Job: lead a cable bundle, 46 mm across, up through the hollow first axis of a robot and keep the gear oil away from it. The sleeve stands still while the column turns round it, ±185° at up to 84°/s.

Heights are from the underside of the fixed carrier that holds it:
- 0 to 48: carrier bore, 104 mm, with a cone 3 mm long and 1 deep at its lower edge. Oil must not creep down through this joint.
- Below 0: a recess 116 mm across, down to -6.
- 48 to 159: a gear with a bore of 108 mm spins round it.
- 180 to 192: a radial shaft seal 100 × 120 × 12 in the column runs on it.
- 218 to 229: a V-ring for a 100 mm shaft sits on it and keeps dirt off the seal.

The bundle twists and rubs inside. We build 600 robots a year.

The seal and V-ring fix the outside at 100 mm, which also leaves 4 mm all round to the spinning gear. A bore of 90 leaves a 5 mm wall and nearly twice the bundle's width, so the cables can twist freely. Both ends of the bore are coned, so that no edge cuts them.

The sleeve is turned from C45 tube, because that steel can be induction hardened where the seal's lip runs. That band is then ground.

At the foot, 42 mm of its length measures 104.06 and is pressed into the carrier. A rim of 114 × 5 mm stops it at the right height and fits the recess. A groove in the pressed length takes an O-ring of 3 mm cord, squeezed by about 20 %, which closes the oil's way down.

The top ends at 242 mm, 13 above the V-ring. Its edge has a cone, 8 mm long and 2.75 deep, to lead the seal on. That leaves 94.5 mm at the tip, the most that a seal for a 100 mm shaft allows. A cone like those in the bore, 3 mm long and 1 deep, would leave 98 mm, so the lip could fold as the sleeve enters, and then leak. The cone ends 5 mm above the V-ring and leaves 1.25 mm of wall at the tip.

The part in FreeCAD (millimetres):

```python
"""Cable sleeve, upright. Its z = 0 is the underside of the rim, 5 below the underside of the carrier."""

import FreeCAD as App
import Part
from FreeCAD import Vector

LEAD_IN = 0.5
TURNED_LEAD = (3, 1)
SEAL_LEAD = (8, 2.75)  # length and depth of the cone that leads the shaft seal on, from 94.5
TIGHT = 0.06
SLEEVE_D = 100
SLEEVE_BORE = 90
SLEEVE_RIM = 116
CARRIER_BORE = 104

rim_r = (SLEEVE_RIM - 2) / 2
seat_r = (CARRIER_BORE + TIGHT) / 2
groove_r = (CARRIER_BORE - 4.8) / 2
shaft_r = SLEEVE_D / 2
bore_r = SLEEVE_BORE / 2
rim_top = 5
seat_top = rim_top + 42
top = seat_top + 200
lead_length, lead_depth = TURNED_LEAD
seal_length, seal_depth = SEAL_LEAD

# Corners (radius, z), up the outside and down the bore
points = [
    (bore_r + lead_depth, 0),
    (rim_r - LEAD_IN, 0),
    (rim_r, LEAD_IN),
    (rim_r, rim_top - LEAD_IN),
    (rim_r - LEAD_IN, rim_top),
    (seat_r, rim_top),
    (seat_r, 14),
    (groove_r, 14),
    (groove_r, 14 + 4),
    (seat_r, 14 + 4),
    (seat_r, seat_top - LEAD_IN),
    (seat_r - LEAD_IN, seat_top),
    (shaft_r, seat_top),
    (shaft_r, top - seal_length),
    (shaft_r - seal_depth, top),
    (bore_r + lead_depth, top),
    (bore_r, top - lead_length),
    (bore_r, lead_length),
]

profile = Part.makePolygon([Vector(r, 0, z) for r, z in points + points[:1]])
sleeve = Part.Face(profile).revolve(Vector(0, 0, 0), Vector(0, 0, 1), 360)

result = sleeve
Part.show(result)
```
